- Transmits a spring's force to the rocking contact of a snap switch, and slides along it as the switch is thrown.
- Datum: the toggle's swing axis, measured backwards along the toggle's bore.
- Bore: 3.5 mm across at its mouth, 14.5 from the axis, narrowing evenly to 3.2 at its closed end, 3.5 in front of the axis.
- Spring: 3 mm outside, 0.5 wire. At rest it ends 6.5 from the axis and pushes with 6.4 N, rising to about 12 N as the plunger is driven in by 1.7.
- Contact: a flat silvered track, 3.6 wide and live at 250 V. At rest it crosses the bore's line 18.4 from the axis, 30° off square.
- Greased for life. V-0.
- 100,000 a year.

Low friction and insulation decide the material: V-0 nylon slides well on greased metal and keeps the spring off the live track.

The nose is a ball of 1.2 mm radius, so it meets the track the same way at any slope. On a track 30° off square its centre lies 1.2 / cos 30° = 1.4 mm short of the crossing point, at 17.0 mm. From there to the spring's end is 10.5 mm, the length behind the centre.

The shank is 3.2 mm across, which leaves 0.07 to 0.15 mm a side in the tapered bore. A short cone joins it to the nose. At rest 8 mm of it is guided, two and a half diameters, which limits its tilt under the slanting push.

It is a plain turned shape, moulded whole in one half of the tool, so no parting line crosses the nose or the sliding flank.

The part in CadQuery (millimetres):

```python
"""Plunger. The origin is the centre of the nose, 17 mm behind the toggle's swing axis at rest; +Z runs along the bore towards that axis."""

import math

import cadquery as cq

PLUNGER_D = 3.2
TIP_R = 1.2
REACH = 17
SPRING_SEAT = 3.5
SPRING_L = 10
PLUNGER_L = REACH + SPRING_SEAT - SPRING_L

result = (
    cq.Workplane("XZ")
    .moveTo(0, -TIP_R)
    .threePointArc((TIP_R * math.sqrt(0.5), -TIP_R * math.sqrt(0.5)), (TIP_R, 0))
    .lineTo(PLUNGER_D / 2, 1.5)
    .lineTo(PLUNGER_D / 2, PLUNGER_L)
    .lineTo(0, PLUNGER_L)
    .close()
    .revolve(360, (0, 0, 0), (0, 1, 0))
)
```
